Behind the battery of a small electric vehicle, a shelf carries a 2.3 kg brake unit and a 2.8 kg filled coolant pump, and braces the steel axle bulkhead behind it against 2.2 kN of fore-and-aft braking load. It is welded between side panels 470 mm apart; the battery, which is lifted out past it, leaves room for 198 mm ahead of the bulkhead.

Datum is the centreline, 97 mm ahead of the bulkhead, with aft positive. M5 screws, 10 mm long through 4 mm feet, stand at x ±58, y 54 for the brake unit and x ±68, y -41 for the pump. An M5 earth screw is at x -105, y 7. Two 16 mm posts are welded on at x ±155, y 35. M12 steering bolts, 21 mm across their heads, must be dropped in and tightened from above at x ±131, y 59; their heads end 3 mm below the shelf. Thirty a year.

This is one flat plate, 470 × 194 × 5 mm, because everything it carries can stand on one level. S235 welds to the bulkhead and side panels. The front edge is free, so the braking load leaves through the side panels. Even if all of it came in at mid-width, the plate would bend in its own plane at only (2200 × 470 / 4) / (5 × 194² / 6) = 8 MPa, so thread depth sets the thickness: the M5 screws reach 6 mm below the units' feet and fill all 5 mm of thread.

The steering bolts decide the two large holes. With 3 mm between bolt head and shelf, no spanner or bolt could get in from the side, so a 32 mm hole over each lets the bolt and a socket through. About 10 mm of plate remains between each hole and the nearby post.

The outline and holes are laser-cut, and the five small ones are drilled and tapped in a jig. The plate is coated with the welded frame, with the five threads plugged and a 14 mm disc round the earth screw's hole masked on top, so that the earth terminal clamps on bare steel.

The model, in build123d:

```python
"""Rear shelf."""

import math
from build123d import *

AXLE_Y = 780
KINGPIN_X = 485
BULKHEAD_GAP = 144
BULKHEAD_T = 5
STEER_ARM = 115
TIE_L = 356
TIE_DROOP = 6  # slope of the steering's tie rod in degrees; with the rod's length it gives the steering bolts' x
SERVO_X = KINGPIN_X - TIE_L * math.cos(math.radians(TIE_DROOP))
TUBE = 40
RAIL_X = 215
RAIL_OUT = RAIL_X + TUBE / 2
TRAY_T = 5
SHELF_L = 194
SOCKET_WRENCH_HOLE = 32
BULKHEAD_Y = AXLE_Y - BULKHEAD_GAP / 2 - BULKHEAD_T
SHELF_Y = BULKHEAD_Y - SHELF_L / 2
INLET_EARTH_AT = (-105, 7)
FOOT_EDGE = 7
UNITS = {"Motor drive": (200, 110, 70), "Contactor box": (200, 170, 110), "Safety relay": (90, 90, 60), "Converter": (200, 150, 65), "Power manager": (76, 120, 50),
         "Distribution unit": (84, 120, 50), "Master controller": (130, 90, 40), "Brake unit": (130, 80, 90), "Backup battery": (170, 70, 95), "Coolant pump": (150, 100, 100),
         "Computer": (180, 230, 85), "Router": (110, 120, 40), "Inertial unit": (70, 50, 25)}
ON_SHELVES = [("Master controller", -75, -555), ("Brake unit", 0, -660), ("Brake unit", 0, 660), ("Coolant pump", 0, 565)]
AUX_CASE = (126, 74, 42)
AUX_ON_SHELF = (75, -555)
SIDES = (1, -1)


def outline(points, radius=0, grow=0):
    """A polygon with round corners, grown all round."""
    with BuildSketch() as shape:
        clockwise = sum((b[0] - a[0]) * (b[1] + a[1]) for a, b in zip(points, [*points[1:], points[0]])) > 0
        Polygon(*(points[::-1] if clockwise else points), align=None)
        if radius:
            fillet(shape.vertices(), radius)
        if grow:
            offset(amount=grow, kind=Kind.INTERSECTION)
    return shape.sketch


def plate(points, thickness, holes=(), windows=(), radius=4):
    """A flat blank: holes are (x, y, d), windows (x, y, width, height, corner radius)."""
    with BuildPart() as blank:
        with BuildSketch():
            add(outline(points, radius))
            for x, y, w, h, r in windows:
                with Locations((x, y)):
                    RectangleRounded(w, h, r, mode=Mode.SUBTRACT)
            for d in sorted({hole[2] for hole in holes}):
                with Locations(*[hole[:2] for hole in holes if hole[2] == d]):
                    Circle(d / 2, mode=Mode.SUBTRACT)
        extrude(amount=thickness)
    return blank.part


def corners(w, h, x=0, y=0):
    return [(x + i * w / 2, y + k * h / 2) for i, k in ((-1, -1), (1, -1), (1, 1), (-1, 1))]


def feet(name, x=0, y=0):
    """Screw places of a cased unit: four on the long ones, two on the others."""
    length, width, _ = UNITS.get(name, AUX_CASE)
    return corners(length - 2 * FOOT_EDGE, width - 4 * FOOT_EDGE, x, y) if length > 150 else [(x + s * (length / 2 - FOOT_EDGE), y) for s in SIDES]


e = 1

spots = [spot for name, x, y in [*ON_SHELVES, ("Controller case", *AUX_ON_SHELF)] if y * e > 0 for spot in feet(name, x, y - e * SHELF_Y)]
over_levers = [(s * SERVO_X, e * (AXLE_Y - STEER_ARM - SHELF_Y), SOCKET_WRENCH_HOLE) for s in SIDES]

result = plate(corners(2 * RAIL_OUT, SHELF_L), TRAY_T, [(*spot, 5) for spot in spots + [INLET_EARTH_AT] * (e > 0)] + over_levers)
```
